This half of a hand-held clamp meter's case carries the works. x runs from the centre line toward the trigger, y up from the foot, z back from the seam.
- Board: front face at z −6.5, holes at (±19, 67), (19.4, 19.4), (−16.5, 103).
- Selector: 9.2 mm shaft at (0, 80); sprung noses at radius 14 must click every 20°.
- View: 32×14 mm at (0, 32.25). Keys: 6.5 mm, at (0 and ±12.5, 55.5).
- Sockets: 5.8 mm shanks at (±9.5, 13.5), for 20 mm plugs pushed with 30 N.
- Jaw pins: 4×24 mm, centred on the seam, at (−17.1, 123.5) and (21, 131).
- Return spring: 8 mm, 17 N, ends at (3, 109.5).
- Case screws: 2.6×10 mm, through the rear half, at (0, 9.5) and (0, 124.5).
- Fixed jaw's dowel: 3 mm, at (−21, 153), reaching z −9.2.
- Light pipe: 5×1.1 mm, front face at z −12.7, from the lamp at (−6, 114.5) up and out through the guard.
- The trigger stops at 24°, 15 mm from its pin, with 60 N.
- 600 V CAT III; 1 m falls at 305 g.
- 100,000 a year.

So many bosses, wells and slots in one piece, 100,000 times a year, call for injection moulding. ABS V0 is tough enough for falls and resists flame.

- The plug wells run 20 mm in from the face. The sockets' shanks press into 5.7 mm holes in their 2.5 mm floors.
- Eighteen teeth round the selector's shaft make the clicks, so no balls are needed.
- The jaw pins press into 3.9 mm holes and stand upright, ready for the jaws to be dropped over them.
- The trigger's slot is open to the hand, so a wall parts its pocket and the spring from the board.
- The open stop is a rib turned by 24°. The trigger meets it end-on, and the 60 N runs along the rib instead of bending it.
- A tongue 1.1 mm thick and 2.8 mm high rises past most of the seam and lengthens the way from live parts to the hand.

CAD program (build123d, mm):

```python
"""Front shell."""

import math
from functools import cache
from build123d import *

HALF_W, FOOT_R, CORNER_R = 27.4, 43, 12
WAIST = [(HALF_W, 96, 100), (25, 119, 120)]  # x, y and radius of each turn of the side
SHOULDER = (28.7, 150)
FACE, EDGE_R, CASE_DRAFT = 15, 4.5, 3  # seam to back and to front
SKIN, WALL, FLOOR = 1.2, 3.4, 2.6  # the grip, and sides and floor with the grip on them
INSIDE = FACE - FLOOR
GUARD_Y, GUARD_R, GUARD_W, GUARD_H = 141.6, 126, 8.5, 16.5
GUARD_REACH = 31
GUARD_FRONT = 25
NECK_H, EAR_Y, THROAT_Y, THROAT_W, THROAT_R = 10.4, 156.5, 150, 30.6, 6.2
BAND_X, BAND_Y, BAND_END = 21.1, 5.4, 79  # inner edge of the grip
SWOOP = [(29, 133.8), (-5.5, 114.8), (-BAND_X, 72)]
CASE_SCREWS = [(0, 9.5), (0, 124.5)]
RIB, LIP_T, LIP_H, THROAT_T = 1.5, 1.1, 2.8, 2.5
COVE = 0.5  # inside corners of the mouldings
FILM = 0.1
JAW_OUT = 27.4
JAW_IN = 14.3
BASE_H = 8
ARCH_Y, ARCH = 166.3, [(54, 41), (18.5, 49)]  # radius and angle of the outer arcs
WINDOW_Y, WINDOW_TOP = 168, (3.4, 196.8)
TIP_GAP = 0.5
HORN_AT, HORN_L, HORN_ANGLE = (28, 145.2), 15.4, 12  # carries the guard on across the trigger's slot
KNEE, CROOK_X, CROOK_Y = ((21.6, 133), (JAW_OUT, 146)), 17.1, 146.8  # where the jaw turns in, and steps round the coil
TRIGGER = [(28.4, 143), (35.8, 124.6), (45.6, 110)]  # the finger's face
TRIGGER_FOOT = [(35.8, 103.7), (19.5, 100.2)]
JAW_PLAY = 0.2
PIVOT, ANCHOR, PIN_D, PIN_L, OPENING = (21, 131), (-CROOK_X, 123.5), 4, 24, 24
HUB_R = 3.5
PIN_GRIP = 0.1
DOWEL_AT = (-21, 153)
DOWEL = (3, 1.2)
SPRING_Y = 109.5
SPRING_X = 3
SPRING_D = 8
SEAT_L = 4
POCKET_Y = 99.3
POCKET_TOP = 123
STOP_ARM = 15
STOP_L = 12.5
CORE_IN = 2.7
STACK = 10.5
LEG_Y = 137.6
LEG_H = 4.8
TUBE = 1
BUILD = 4.2
JACKET = 0.9
RIM = TUBE + BUILD
BOARD_Z = -6.5
BOARD_SCREWS = [(-19, 67), (19, 67), (19.4, 19.4), (-16.5, 103)]
DIAL_Y = 80
POSITIONS = 6
INDEX = 20
KNOB_D = 28
KNOB_Z = -14.2
TRAVEL = (POSITIONS - 1) * INDEX
OFF_ANGLE = 90 - TRAVEL / 2
SHAFT_D = 9.2
LUG_R, LUG_W, STOP_W = 17.4, 6, 7  # the end stops take 0.8 N m
ROTOR_R = 15.5
ROTOR_ZS = (-9.7, -8.5)
TOOTH_RS = (13.3, 14.2)
KEY_XS = (-12.5, 0, 12.5)
KEY_Y = 55.5
KEY_D = 6.5
MAT = (43, 17, 1)
KEY_CELL = (11.2, 10)
LCD_Y = 33.5
LCD = (38, 20, 2.8)
LCD_LEDGE = 2.5
VIEW_Y, VIEW, PANE, GATE_ROOM = LCD_Y - LCD_LEDGE / 2, (32, 14), (37, 19, 1.2), (1.8, 4.5)  # a pocket in the shell takes the vestige of the window's gate
GUIDE = (35, 16.4, 2.2)
LCD_Z = BOARD_Z - GUIDE[2] - 2 * FILM
SOCKETS, WELL_D, WELL_Z, WELL_T = [(-9.5, 13.5), (9.5, 13.5)], 8.6, 5, 2.5  # shrouded 4 mm plugs 20 long, IEC 61010-031
SHANK_D = 5.8
LAMP_AT = (-6, 114.5)
PIPE = (5, 1.1)
PIPE_ZS = (-7.6, -12.7)
PILOT_22, PILOT_26 = 1.8, 2.15  # for thread-forming screws
MIN, MID, MAX = Align.MIN, Align.CENTER, Align.MAX


def block(outline, z0, z1, taper=1, edge=0):
    """The outline at z0, narrowing by its draft toward z1, where its edge may be rounded."""
    start = Plane((0, 0, z0), z_dir=(0, 0, z1 - z0))
    with BuildPart() as solid:
        for face in outline.faces():
            prism = extrude(Pos(Z=z0) * face, abs(z1 - z0), dir=start.z_dir, mode=Mode.PRIVATE).solid()
            add(prism.draft([f for f in prism.faces() if abs(f.normal_at().Z) < 0.5], start, taper) if taper else prism)
        if edge:
            fillet(solid.edges().filter_by_position(Axis.Z, z1 - 0.01, z1 + 0.01), edge)
    return solid.part


def discs(d, *places):
    with BuildSketch() as sketch, Locations(*places):
        Circle(d / 2)
    return sketch.sketch


def slabs(w, h, *places, r=0):
    with BuildSketch() as sketch, Locations(*places):
        RectangleRounded(w, h, r) if r else Rectangle(w, h)
    return sketch.sketch


def area(x0, x1, y0, y1):
    return slabs(x1 - x0, y1 - y0, ((x0 + x1) / 2, (y0 + y1) / 2))


def band(y0=0, y1=220):
    return area(-50, 50, y0, y1)


def polar(r, angle, y=0):
    return r * math.cos(math.radians(angle)), y + r * math.sin(math.radians(angle))


def grown(outline, by):
    """The outline moved out by so much, in lines and true arcs."""
    if not by:
        return outline
    wire = outline.face().outer_wire().offset_2d(by, kind=Kind.INTERSECTION)
    edges = [e if e.geom_type in (GeomType.LINE, GeomType.CIRCLE) else Edge.make_three_point_arc(e @ 0, e @ 0.5, e @ 1) for e in wire.edges()]
    with BuildSketch() as sketch:
        make_face(edges)
    return sketch.sketch


def corners(sketch, *points):
    return [sketch.vertices().sort_by_distance((*p, 0))[0] for p in points]


@cache
def arch(knee, out=0, top=0):
    """The right half of the jaws' outline, so far under their side and their crown."""
    start = (JAW_OUT - out, ARCH_Y + out - top)
    with BuildSketch() as outside:
        with BuildLine():
            Polyline((-20, knee[0][1]), *knee, start)
            side = JernArc(start, (0, 1), ARCH[0][0] - out, ARCH[0][1])
            crown = JernArc(side @ 1, side % 1, ARCH[1][0] - out, ARCH[1][1])
            Polyline(crown @ 1, (-20, (crown @ 1).Y), (-20, knee[0][1]))
        make_face()
    return outside.sketch


@cache
def window():
    with BuildSketch() as inside:
        with BuildLine():
            Polyline(WINDOW_TOP, (-25, WINDOW_TOP[1]), (-25, LEG_Y + LEG_H / 2 + CORE_IN), (JAW_IN, LEG_Y + LEG_H / 2 + CORE_IN), (JAW_IN, WINDOW_Y))
            TangentArc((JAW_IN, WINDOW_Y), WINDOW_TOP, tangent=(0, 1))
        make_face()
        fillet(corners(inside, WINDOW_TOP), 2.5)
    return inside.sketch


@cache
def limb():
    """The right jaw from tip to heel."""
    return arch(KNEE) - window() - area(-30, TIP_GAP / 2, 120, 220) - area(-30, CROOK_X, 120, CROOK_Y)


@cache
def trigger_face():
    return Edge.make_three_point_arc(*TRIGGER)


@cache
def jaw_outline(moving):
    with BuildSketch() as jaw:
        if moving:
            with BuildLine():
                add(trigger_face())
                ThreePointArc(TRIGGER[2], *TRIGGER_FOOT)
                Polyline(TRIGGER_FOOT[1], (TRIGGER_FOOT[1][0], 125), (CROOK_X, PIVOT[1] - 1), (CROOK_X, 143), TRIGGER[0])
            make_face()
            fillet(corners(jaw, TRIGGER[2]), 2.5)
            with Locations(HORN_AT):
                SlotOverall(HORN_L, GUARD_W - 0.5, rotation=HORN_ANGLE)
            add(limb())
            fillet(corners(jaw, (JAW_OUT, 149), (29, 141.3), (TRIGGER_FOOT[1][0], 125)), 0.6)
        else:
            with BuildLine():  # a tail runs past the coil to the pin
                eye = CenterArc(ANCHOR, KNEE[0][0] - CROOK_X, 180, 270)
                Polyline(eye @ 1, (-CROOK_X, KNEE[0][1]), (-KNEE[0][0], KNEE[0][1]), eye @ 0)
            make_face()
            add(limb().mirror(Plane.YZ))
    return jaw.sketch


def seat_outline(long=2):
    half = SPRING_D / 2 + 0.3
    return area(-RIB, long, -half - RIB, half + RIB) - area(0, long + 1, -half, half)


def spring_seat(floor, long=2):
    """A pocket for the return spring's end at the origin, open toward +x."""
    return block(seat_outline(long), floor, 0, 0.5) + block(area(-1, 2, -0.6, 0.6), floor, SPRING_D / 2 + 0.3, 0)


def footed(half, y):
    """The round foot that starts at height y, as far as half to each side."""
    top = y + FOOT_R - math.sqrt(FOOT_R**2 - half**2)
    return (-half, top), (0, y), (half, top)


@cache
def case_outline(inset=0):
    foot = footed(HALF_W, 0)
    side = [foot[2], *[(x, y) for x, y, _ in WAIST], SHOULDER]
    with BuildSketch() as case:
        with BuildLine():
            ThreePointArc(*foot)
            Polyline(*side, *[(-x, y) for x, y in side[::-1]])
        make_face()
        for x, y, r in [(*foot[2], CORNER_R), *WAIST]:
            fillet(corners(case, (x, y), (-x, y)), r)
    return grown(case.sketch, -inset)


def above_guard(by=0):
    return discs(2 * (GUARD_R - by), (0, GUARD_Y + GUARD_R))


@cache
def case_body(inset=0, floor=0):
    return block(case_outline(inset), 0, FACE - floor, CASE_DRAFT, EDGE_R - inset) - block(above_guard(), -1, 20, 0)


def guard(crest, wall=0):
    with BuildPart() as bead:
        for z, reach, width in (0, GUARD_REACH, GUARD_W), (GUARD_H - wall, crest, GUARD_W - 1):
            angle = math.degrees(math.asin(reach / GUARD_R))
            with BuildSketch(Plane.XY.offset(z)):
                with BuildLine(mode=Mode.PRIVATE):
                    line = CenterArc((0, GUARD_Y + GUARD_R), GUARD_R, 270 - angle, 2 * angle)
                SlotArc(line, width - 2 * wall)
        loft(ruled=True)
        fillet(bead.edges().group_by(Axis.Z)[-1], 3.3 - wall)
    return bead.part


@cache
def bare_zone():
    """Where the hard shell shows: the panel on its face, and the guard."""
    foot = footed(BAND_X, BAND_Y)
    with BuildSketch() as zone:
        with BuildLine():
            ThreePointArc(*foot)
            ThreePointArc(*SWOOP)
            Line(SWOOP[2], foot[0])
            Polyline(foot[2], (BAND_X, BAND_END - 10), (BAND_X + 1, BAND_END), (40, BAND_END), (40, SWOOP[0][1]), SWOOP[0])
        make_face()
        fillet(corners(zone, foot[0], foot[2]), 5)
        fillet(corners(zone, (BAND_X + 1, BAND_END)), 2.5)
        add(above_guard(-GUARD_W / 2 - 1.6) & band())
    return block(zone.sketch, 0, FACE + 1, 0.7)


def trigger_slot():
    return block(area(JAW_IN - 0.3, 50, POCKET_Y, 170), 0, BASE_H + JAW_PLAY)


def coil_room(by=0):
    """What the coil's upper edge takes from the guard."""
    return Pos(0, LEG_Y + LEG_H / 2, STACK / 2) * Rot(Y=90) * Cylinder(RIM + JACKET + 0.35 + by, 2 * (CROOK_X - 0.1 + by), mode=Mode.PRIVATE)


def rooted(outline, taper=1):
    """A rib or boss from the shell's floor to the seam, with a cove round its root."""
    with BuildPart() as rib:
        add(block(grown(outline, COVE + 0.1), INSIDE, INSIDE + 0.2, 0))
        add(block(outline, INSIDE + 0.1, 0, taper))
        fillet(rib.edges(Select.NEW), COVE)
    return rib.part


@cache
def shell_half(crest):
    """What both shells share: body, hollow guard, neck, the trigger's pocket and the pins' bosses."""
    ceiling = BASE_H + JAW_PLAY
    with BuildSketch() as neck:
        add(area(-JAW_OUT, JAW_OUT, GUARD_Y, EAR_Y) & above_guard(1))
        add(slabs(THROAT_W, 30, (0, THROAT_Y + 15), r=THROAT_R), mode=Mode.SUBTRACT)
        fillet(corners(neck, (-JAW_OUT, EAR_Y), (JAW_OUT, EAR_Y)), 1.1)
    with BuildPart() as shell:
        add(case_body())
        add(bare_zone(), mode=Mode.INTERSECT)
        add(case_body(SKIN, SKIN))
        add(guard(crest))
        add(block(neck.sketch, 0, NECK_H, edge=0.8))
        add(case_body(WALL, FLOOR), mode=Mode.SUBTRACT)
        add(guard(crest, 2), mode=Mode.SUBTRACT)
        add(block(area(-CROOK_X - 0.4, CROOK_X + 0.4, GUARD_Y, THROAT_Y - THROAT_T), 0, ceiling), mode=Mode.SUBTRACT)
        add(coil_room(), mode=Mode.SUBTRACT)
        add(block(discs(2 * HUB_R, PIVOT, ANCHOR), INSIDE + 0.2, ceiling) & case_body(SKIN + 0.2, SKIN))
        add(block(discs(DOWEL[0] + 0.1, DOWEL_AT), 0, BASE_H + DOWEL[1] + JAW_PLAY, 0), mode=Mode.SUBTRACT)  # keeps the fixed jaw from turning on its pin
        add(trigger_slot(), mode=Mode.SUBTRACT)
        add(block(grown(jaw_outline(False), 0.1) & area(-40, 0, 115, 165), 0, ceiling), mode=Mode.SUBTRACT)
        with BuildSketch(mode=Mode.PRIVATE) as pocket:  # parts the trigger from the board
            add(area(SPRING_X - RIB, HALF_W - WALL + 0.5, POCKET_Y - RIB, POCKET_Y) + area(SPRING_X - RIB, SPRING_X, POCKET_Y - RIB, POCKET_TOP))
            with Locations(Location(PIVOT, -OPENING)), Locations((TRIGGER_FOOT[1][0] - PIVOT[0] + 0.1, -STOP_ARM)):
                Rectangle(STOP_L, RIB, align=(MAX, MID))  # the open stop
        add(rooted(pocket.sketch, 0.5))
        add(spring_seat(INSIDE + 0.2, SEAT_L).moved(Location((SPRING_X, SPRING_Y))))
    return shell.part


def lip(play=0):
    """The front shell's tongue, along the rim, the throat and the spring's seat."""
    rim = case_outline(WALL - LIP_T - play) - case_outline(WALL + 3 * play) - band(POCKET_TOP + 1 + play) - area(0, 50, POCKET_Y - 3 + play, EAR_Y)
    throat = slabs(2 * JAW_IN - 1 + 10 * play, LIP_T + 2 * play, (0, THROAT_Y - THROAT_T + LIP_T / 2))
    seat = Pos(SPRING_X, SPRING_Y) * grown(seat_outline(SEAT_L), 2 * play - 0.12)  # the spring's whole end bears on the front shell
    return block(rim + throat, 0, LIP_H + 2 * play, 0) + block(seat, 0, SPRING_D / 2 + 2 * play, 0.5)


def pipe_hole(long=6):
    return block(slabs(PIPE[0] + 0.2, long, (LAMP_AT[0], GUARD_Y + long / 2)), PIPE_ZS[1] - 0.1, PIPE_ZS[1] + PIPE[1] + 0.1, 0)


dial, teeth = (0, DIAL_Y), 360 // INDEX
with BuildSketch() as detent:
    add(discs(2 * ROTOR_R + 0.4, dial))
    Polygon(*[polar(TOOTH_RS[1 - i % 2], i * INDEX / 2, DIAL_Y) for i in range(2 * teeth)], align=None, mode=Mode.SUBTRACT)
with BuildSketch() as stops:  # the rotor's lug meets these
    for angle, way, side in (OFF_ANGLE, -1, MAX), (OFF_ANGLE + TRAVEL, 1, MIN):
        with Locations(Location(dial, angle)), Locations((0, way * LUG_W / 2)):
            Rectangle(LUG_R + 1, STOP_W, align=(MIN, side))
    add(discs(2 * LUG_R + 0.4, dial) - discs(2 * ROTOR_R + 0.1, dial), mode=Mode.INTERSECT)
with BuildSketch() as ticks, Locations(dial), PolarLocations(KNOB_D / 2 + 2.5, POSITIONS, OFF_ANGLE, POSITIONS * INDEX):
    Rectangle(2.5, 1)
with BuildPart() as shell:
    add(shell_half(GUARD_FRONT).mirror(Plane.XY))
    add(lip())
    # screw bosses
    add(block(discs(6, *CASE_SCREWS), -INSIDE - 0.3, 0))
    add(block(discs(PILOT_26, *CASE_SCREWS), 0, -11, 0.5), mode=Mode.SUBTRACT)
    add(block(discs(4.8, *BOARD_SCREWS), -INSIDE - 0.3, BOARD_Z))
    add(block(discs(PILOT_22, *BOARD_SCREWS), BOARD_Z, -INSIDE, 0.5), mode=Mode.SUBTRACT)
    add(block(discs(PIN_D - PIN_GRIP, PIVOT, ANCHOR), -BASE_H, -PIN_L / 2, 0), mode=Mode.SUBTRACT)
    # wells for the plugs' shrouds
    add(block(discs(WELL_D + 3.5, *SOCKETS), -INSIDE, WELL_Z + WELL_T))
    add(block(discs(WELL_D, *SOCKETS), -FACE, WELL_Z, 0.5), mode=Mode.SUBTRACT)
    add(block(discs(SHANK_D - PIN_GRIP, *SOCKETS), WELL_Z, WELL_Z + WELL_T, 0), mode=Mode.SUBTRACT)
    # selector
    add(block(detent.sketch, -INSIDE, ROTOR_ZS[0] - 0.3, 0))
    add(block(stops.sketch, -INSIDE, ROTOR_ZS[1], 0.5))
    add(block(discs(KNOB_D + 0.8, dial), -FACE, KNOB_Z + 0.2, 0), mode=Mode.SUBTRACT)
    add(block(discs(SHAFT_D + 0.25, dial), -FACE, -INSIDE, 0), mode=Mode.SUBTRACT)
    add(block(ticks.sketch, -FACE, -FACE + 0.3, 0), mode=Mode.SUBTRACT)
    # keys, display and light pipe
    add(block(discs(KEY_D + 0.5, *[(x, KEY_Y) for x in KEY_XS]), -FACE, -INSIDE, 0), mode=Mode.SUBTRACT)
    add(block(slabs(2 * KEY_XS[2] + KEY_CELL[0] + 2.6, KEY_CELL[1] + 2.6, (0, KEY_Y)) - slabs(*KEY_CELL, *[(x, KEY_Y) for x in KEY_XS]), -INSIDE, BOARD_Z - MAT[2] + 0.1))
    add(block(slabs(1.2, 12, *[(s * (LCD[0] / 2 + 0.9), VIEW_Y) for s in (-1, 1)]) + slabs(20, 1.2, (0, LCD_Y - LCD[1] / 2 - 0.9)), -INSIDE, LCD_Z - 0.5, 0))  # frame the glass
    add(block(slabs(PANE[0] + 0.3, PANE[1] + 0.3, (0, VIEW_Y), r=2.1) + slabs(*GATE_ROOM, (PANE[0] / 2, VIEW_Y), r=0.5), -FACE, -FACE + PANE[2], 0), mode=Mode.SUBTRACT)
    add(block(slabs(*VIEW, (0, VIEW_Y), r=1), -FACE, -INSIDE, 0), mode=Mode.SUBTRACT)
    add(block(area(LAMP_AT[0] - PIPE[0] / 2 - 0.3, LAMP_AT[0] + PIPE[0] / 2 + 0.3, LAMP_AT[1] - 5, GUARD_Y + 1), -INSIDE, PIPE_ZS[1], 0), mode=Mode.SUBTRACT)
    add(pipe_hole(), mode=Mode.SUBTRACT)

result = shell.part
```
